- Three of these, stacked 6 mm high, form one finger of a small robot claw. The opposite finger uses the same part turned over, so an arm takes six: 30,000 a year.
- Datum: the link's pivot, x forward along the claw.
- The second pivot, on the crank, is at x = -20, y = 9.25. Both are M3 screws that clamp the stack.
- The claw's centre line, where the two fingers meet, is at y = -5.
- The finger moves without turning, so its gripping face stays parallel to the centre line.
- The claw's base plate lies in the same plane and ends at x = -26 when shut.
- It grips 60 g blocks with flat sides. At servo stall a finger is pushed outwards by up to 37 N, a third of it on each plate.

A flat plate of 2 mm 5052-H32 can be pierced and blanked in one tool, and turning it over gives the other hand. That is why the finger is a stack and no machined block.

The rear is a bar between the two pivots, rounded to 4.25 mm, so it ends 1.75 mm from the base plate. Pivot holes are 3.1 mm, close on M3, to keep the jaws parallel.

In front a neck 5 mm wide leads to a jaw face 10 mm long that ends at x = 31. The face lies at y = -4.9, so shut jaws are 0.2 mm apart and the servo can still squeeze thin work. Six notches, 0.4 mm deep, roughen it.

The neck is weakest 20 mm behind the jaw's middle: 12.3 N x 20 mm / 8.3 mm³ = 30 MPa. A third hole near the tip takes a screw that holds the plates together there.

The model, in CadQuery:

```python
"""Finger plate. Origin at the link's pivot, the crank's pivot at KNUCKLE, the serrated jaw facing -y."""

import math
import cadquery as cq

SHEET = 2
GEAR_X = 25
MODULE = 1.5
TEETH = 19
GEAR_Y = MODULE * TEETH / 2
CRANK_END_R = 4.25
LINK_X = GEAR_X + 20
LINK_Y = 5
PIVOT_D = 3.1  # close clearance on M3, for the two pivots' screws and the one near the tip
FINGER_BOSS_R = CRANK_END_R
FINGER_TIP_X = 26
FINGER_TIP_Y = -1
JAW_L, JAW_END, JAW_RAMP, NECK_IN, NECK_OUT, NOSE_R, BLEND_R = 10, 31, 3, -1, 4, 7, 20
SERRATIONS, SERRATION_PITCH, SERRATION_DEPTH = 6, 1.3, 0.4
JAW_GAP = 0.2

KNUCKLE = (GEAR_X - LINK_X, GEAR_Y - LINK_Y)

jaw_y = -LINK_Y + JAW_GAP / 2
slope = math.degrees(math.atan2(KNUCKLE[1], KNUCKLE[0]))
corners = [(0, NECK_IN), (JAW_END - JAW_L - JAW_RAMP, NECK_IN), (JAW_END - JAW_L, jaw_y), (JAW_END, jaw_y), (JAW_END, NECK_OUT), (0, NECK_OUT)]
serrations = (
    cq.Workplane("XY")
    .center(JAW_END - JAW_L / 2, jaw_y)
    .rarray(SERRATION_PITCH, 1, SERRATIONS, 1)
    .polygon(4, 2 * SERRATION_DEPTH)
    .extrude(SHEET)
)
nose = (
    cq.Workplane("XY")
    .polyline(corners)
    .close()
    .extrude(SHEET)
    .edges("|Z")
    .edges(cq.selectors.BoxSelector((1, jaw_y - 1, 0), (JAW_END + 1, 0, SHEET)))
    .fillet(SHEET / 2)
    .edges("|Z and >X and >Y")
    .fillet(NOSE_R)
    .cut(serrations)
)

holes = (
    cq.Workplane("XY")
    .pushPoints([(0, 0), KNUCKLE, (FINGER_TIP_X, FINGER_TIP_Y)])
    .circle(PIVOT_D / 2)
    .extrude(SHEET)
)
finger = (
    cq.Workplane("XY")
    .center(KNUCKLE[0] / 2, KNUCKLE[1] / 2)
    .slot2D(math.hypot(*KNUCKLE) + 2 * FINGER_BOSS_R, 2 * FINGER_BOSS_R, slope)
    .extrude(SHEET)
    .union(nose)
    .edges("|Z")
    .edges(cq.selectors.NearestToPointSelector((FINGER_BOSS_R, NECK_IN, SHEET / 2)))
    .fillet(SHEET)
    .edges("|Z")
    .edges(cq.selectors.NearestToPointSelector((0, NECK_OUT, SHEET / 2)))
    .fillet(BLEND_R)
    .cut(holes)
)

result = finger
```
